A micro servo that drops through a 24 x 12.5 mm frame opening needs its lower end closed, 3,000 times a year. Measured up from the underside, the 12 x 23 mm body above begins at 7.6 and sends two lips 0.8 down, on a round-ended outline 10.34 x 21.34. Inside lies a round-ended circuit board, 10 x 21 x 0.8, with its lower face at 2.1 and live parts and solder joints beneath, over an insulating PET film, 8.8 x 19.8 x 0.1 and round-ended too, that is glued to this part's floor; while glue cures, this part must hold the board and the 10 mm motor on it at the right height. A rubber bush for the lead fills one end wall from 2.9 to the seam, 5.6 wide and flaring to 6.6 over the outer 0.5 mm, and four M1.4 screws with heads 2 x 0.5 enter from below at 9.1 x 20.1 and must not stand out.

The board's height decides the motor's height, so the main feature is a ledge at 2.1 mm, cut all round in the same setup as the room. The room is 10.4 wide and leaves the board 0.2 mm a side. The well inside the ledge is 9.2 wide, so 0.4 mm of the board's rim rests on metal, and the live side hangs clear over a floor 0.8 thick, which the film insulates.

I mill it from 6061-T6: walls of 0.8 mm stay stiff between the screws, and 3,000 a year needs no casting die. The room's round ends suit an end mill and leave solid corners for the 1.5 mm screw holes.

Counterbores of 2.1 x 0.6 keep the heads 0.1 inside the underside. The notch in the end wall is open at the seam, so the case closes over a bush that is already on the lead. Its flared mouth stops the rubber from being pushed in. The underside's edge is broken by 0.5.

CAD program (build123d, mm):

```python
"""Bottom case."""

from build123d import *

CASE_W = 12
CASE_L = 23
CASE_R = 1
FOOT_EDGE = 0.5
LOW_SEAM_Z = 7.6
OUTPUT_Y = 5.5
ROOM_W = 10.4  # the round-ended room
ROOM_L = 2 * OUTPUT_Y + ROOM_W
FLOOR_Z, LEDGE_Z, LEDGE_W = 0.8, 2.1, 0.6  # the board lies on the ledge all round
SCREW_CLEAR_D = 1.5
SCREW_GRID = (9.1, 20.1)  # case screws, from below through the corners
SINK_D = 2.1
SINK_Z = 0.6
BOARD_T = 0.8
BOARD_TOP_Z = LEDGE_Z + BOARD_T
NOTCH_W = 5.6
NOTCH_Z = BOARD_TOP_Z
NOTCH_FLARE = 0.5
GROMMET_INNER_Y = 8.9
UP = (Align.CENTER, Align.CENTER, Align.MIN)


def level(z):
    return Plane.XY.offset(z)


def notch():
    """The grommet's way through the end wall, in plan; its flared mouth keeps the rubber from being pushed in."""
    side = [(NOTCH_W / 2, GROMMET_INNER_Y), (NOTCH_W / 2, CASE_L / 2 - NOTCH_FLARE), (NOTCH_W / 2 + NOTCH_FLARE, CASE_L / 2)]
    with BuildSketch() as plan:
        Polygon(*side, *((-x, y) for x, y in reversed(side)), align=None)
    return plan.sketch


with BuildPart() as case:
    with BuildSketch():
        RectangleRounded(CASE_W, CASE_L, CASE_R)
    extrude(amount=LOW_SEAM_Z)
    chamfer(case.edges().group_by(Axis.Z)[0], FOOT_EDGE)
    with BuildSketch(level(LOW_SEAM_Z)):  # room for the board
        SlotOverall(ROOM_L, ROOM_W, rotation=90)
    extrude(amount=LEDGE_Z - LOW_SEAM_Z, mode=Mode.SUBTRACT)
    with BuildSketch(level(LEDGE_Z)):  # well for the parts under the board
        SlotOverall(ROOM_L - 2 * LEDGE_W, ROOM_W - 2 * LEDGE_W, rotation=90)
    extrude(amount=FLOOR_Z - LEDGE_Z, mode=Mode.SUBTRACT)
    extrude(level(NOTCH_Z) * notch(), LOW_SEAM_Z - NOTCH_Z, dir=(0, 0, 1), mode=Mode.SUBTRACT)
    with GridLocations(*SCREW_GRID, 2, 2):
        Cylinder(SCREW_CLEAR_D / 2, LOW_SEAM_Z, align=UP, mode=Mode.SUBTRACT)
        Cylinder(SINK_D / 2, SINK_Z, align=UP, mode=Mode.SUBTRACT)

result = case.part
```
